A spray atomizer hangs below a drone's rear motor mount. The part wanted is the hollow link between them.

Datum: the flat underside of the mount, measured downward.
- Two 4.2 mm tapping screws enter the mount from below, 36 mm to either side of the middle. The underside is flat to 45 mm on that line.
- The atomizer's plastic shell is welded on. Its socket is 12 mm deep, tapers by 0.6° a side and fits a 33.1 mm round end that stops at 138 mm.
- A 10 mm hose and a small cable pass down the inside.
- Below hangs about 0.25 kg, with shocks of 3 g in any direction.
- Crop chemicals, hosing, 0 to 45 °C.
- Make 40,000 a year.

The load is light: 0.25 kg at 3 g is 7 N, about 1.2 N m at the mount. The shell's socket and the passage for hose and cable set the size, not strength.

I mould tube and flange in one piece of PA6-GF30, which also lets the shell be welded on if that is the same nylon. The tube is 36 mm across at the top and tapers by 0.6° a side to 33.1 mm at the end. The bore tapers alike, so the wall stays at 2.5 mm and one long core draws out through the top.

The flange is 86 × 42 mm and 4 mm thick, with 4.5 mm holes for the screws. Sideways shocks bend it at the tube, so two gussets run past each screw, 7.5 mm to either side, and leave the screwdriver room between them. A 1.5 mm fillet eases the corner.

CAD program (build123d, mm):

```python
"""Stalk. z runs up from its lower end; the mount's underside is at z = 138, and the screws lie along y."""

import math
from build123d import *

ADD, CUT, KEEP = Mode.ADD, Mode.SUBTRACT, Mode.INTERSECT
CLEAR = {3: 3.4, 4: 4.5, 5: 5.5, 6: 6.6}  # ISO 273 medium
WALL = 2.5  # of the tube
STALK_LENGTH = 138
STALK_D = 36
STALK_DRAFT = 0.6
STALK_FLANGE = 4
STALK_SCREWS = [(0, 36), (0, -36)]


def outline(points, radius=0):
    """A polygon; a third number in a point is that corner's own radius."""
    face = Face(Wire.make_polygon([p[:2] for p in points]))
    for p in points:
        if r := p[2] if len(p) > 2 else radius:
            face = face.fillet_2d(r, [face.vertices().sort_by_distance((*p[:2], 0))[0]])
    return face


def span(x0, x1, y0, y1, radius=0):
    return outline([(x0, y0), (x1, y0), (x1, y1), (x0, y1)], radius)


def oblong(length, width, radius=0, at=(0, 0)):
    return span(at[0] - length / 2, at[0] + length / 2, at[1] - width / 2, at[1] + width / 2, radius)


def pad(sketch, z0, z1, draft=0, mode=ADD, on=Location()):
    """Extrudes a sketch from z0 to z1; it narrows by the draft on the way."""
    facing = sketch.normal_at().Z
    turn = Rot(0 if facing > 0 else 180, 0, 0)
    body = turn * extrude(turn * sketch, abs(z1 - z0), taper=draft, mode=Mode.PRIVATE).solid()
    add(on * Pos(0, 0, z0) * (body if facing * (z1 - z0) > 0 else body.mirror(Plane.XY)), mode=mode)


def lengthwise(sketch, x0, x1, mode=ADD):
    """Extrudes an end view (y, z) from x0 to x1."""
    pad(sketch, x0, x1, mode=mode, on=Plane.YZ.location)


def posts(spots, d, z0, z1, draft=0, mode=ADD, on=Location()):
    """A pattern of round bosses or cored holes, d across at z0."""
    h, planes = abs(z1 - z0), [Plane((*p[:2], z0), x_dir=(1, 0, 0), z_dir=(0, 0, z1 - z0)) for p in spots]
    tip = d / 2 - h * math.tan(math.radians(draft))
    add([on * (Solid.make_cone(d / 2, tip, h, p) if draft else Solid.make_cylinder(tip, h, p)) for p in planes], mode=mode)


def post(d, z0, z1, draft=0, mode=ADD, on=Location()):
    posts([(0, 0)], d, z0, z1, draft, mode, on)


with BuildPart() as stalk:
    pad(oblong(42, 86, 18), STALK_LENGTH, STALK_LENGTH - STALK_FLANGE, 2)
    post(STALK_D, STALK_LENGTH, 0, STALK_DRAFT)
    fillet(stalk.edges().filter_by(GeomType.CIRCLE).filter_by(lambda e: e.is_closed).sort_by(Axis.Z)[-1], 1.5)
    for x in (7.5, -7.5):  # gussets beside the screws
        with BuildPart():
            pad(oblong(2.6, 80, 0, (x, 0)), STALK_LENGTH - 1, STALK_LENGTH - 20, 1)
            lengthwise(outline([(-41, STALK_LENGTH - 2), (-15, STALK_LENGTH - 16), (15, STALK_LENGTH - 16), (41, STALK_LENGTH - 2)]), -20, 20, KEEP)
    post(STALK_D - 2 * WALL, STALK_LENGTH, 0, STALK_DRAFT, CUT)
    posts(STALK_SCREWS, CLEAR[4], STALK_LENGTH - STALK_FLANGE, STALK_LENGTH, -1, CUT)

result = stalk.part
```
